Three nested coil springs balance a robot's arm, and a rod must compress them by pulling one common seat through a 200 mm stroke. The springs measure 240, 184 and 140 mm outside, with 24, 18 and 13 mm wire. Measured back from the rod's 40 mm shoulder, their ground ends sit at 12, 8 and 4 mm. Behind the shoulder the rod is 28 mm across for 12 mm, then carries an M24 thread from 18 to 59 mm, for a nut and lock nut 33.5 mm high together. All this moves inside a 250 mm bore. The springs push with up to 29.5 kN, about 16.5, 8.8 and 4 kN from the largest down. Make 300 a year.

The seat has to keep three springs apart and pass their force to one nut. A stepped disc does both, turned from C45 bar with every step concentric to the 28 mm bore.

Spigots of 190, 146 and 112 mm are each 2 mm smaller than their spring's bore and stand 4 mm high. The rim is 240 mm across, which leaves 5 mm to the housing.

At the middle the disc is 22 mm thick. Less than 18 and the nut would run out of thread before clamping; more than 25 and the lock nut would hang off the end. At the nut's edge, ignoring the help of the disc's hoop stiffness, the stress is 29,500 × 76 / (113 × 22²/6) = 246 MPa. That is only a tenth under the steel's yield of about 275, so the plate is to be tested at full stroke.

The part in build123d (millimetres):

```python
"""Spring plate. z runs along the rod, from the nut toward the 40 mm shoulder, which meets the plate's front at z = -142."""

from functools import cache
from typing import NamedTuple
from build123d import *

CUT = Mode.SUBTRACT


def spun(profile, plane=Plane.XY):
    """The solid that a profile of (radius, z) gives about the plane's normal."""
    return Solid.revolve(Face(Wire.make_polygon([(r, 0, z) for r, z in profile])), 360, Axis.Z).moved(plane.location)


def tools(features):
    return [tool for feature in features for tool in feature.tools()]


class Round(NamedTuple):
    """A turned piece from z = start on: (diameter, where it ends) for each step outside and in the bore, and (diameter, from, to) for each groove."""

    start: float
    outside: list
    bore: list = ()
    edge: float = 0.5
    grooves: list = ()
    recesses: list = ()  # grooves in the bore

    def groove_tools(self):
        return [spun([(d / 2, z0), (edge, z0), (edge, z1), (d / 2, z1)]) for rows, edge in ((self.grooves, 300), (self.recesses, 1)) for d, z0, z1 in rows]

    def profile(self):
        """(radius, z) round the half section, with every outside corner chamfered."""

        def stairs(steps):
            ends = [self.start, *(z for _, z in steps)]
            return [(d / 2, z) for k, (d, _) in enumerate(steps) for z in ends[k : k + 2]]

        sharp = stairs(self.outside) + stairs(self.bore or [(0, self.outside[-1][1])])[::-1]
        broken = []
        for before, corner, after in zip(sharp[-1:] + sharp, sharp, sharp[1:] + sharp[:1]):
            a, b = Vector(before) - Vector(corner), Vector(after) - Vector(corner)
            size = min(self.edge, a.length / 2.5, b.length / 2.5)
            if corner[0] and a.cross(b).Z < 0 and size > 0.15:
                broken += [(round(p.X, 3), round(p.Y, 3)) for p in (Vector(corner) + way.normalized() * size for way in (a, b))]
            else:
                broken.append(corner)
        return broken


def half_section(profile):
    with BuildSketch(Plane.XZ) as sketch:
        Polygon(*profile, align=None)
    return sketch.sketch


SPRINGS = {"Core spring": (140, 13, 13.5, -146, 306), "Inner spring": (184, 18, 10, -150, 310), "Outer spring": (240, 24, 7.5, -154, 314)}  # outside, wire, working coils, z of the seats on this plate and at the spring's far end
SPRING_SPIGOT = 4


def turned(shape, features=()):
    with BuildPart() as piece:
        revolve(half_section(shape.profile()))
        if cutters := tools(features) + shape.groove_tools():
            add(cutters, mode=CUT)
    return piece.part


PLATE_BACK = -164
PLATE_STEPS = [(outside - 2 * wire - 2, seat + SPRING_SPIGOT) for outside, wire, _, seat, _ in SPRINGS.values()][::-1]
PLATE_FRONT = PLATE_STEPS[-1][1]
SPRING_PLATE = Round(PLATE_BACK, [(240, PLATE_STEPS[0][1] - SPRING_SPIGOT), *PLATE_STEPS], [(28, PLATE_FRONT)], 1)


@cache
def make_spring_plate():
    return turned(SPRING_PLATE)


result = make_spring_plate()
```
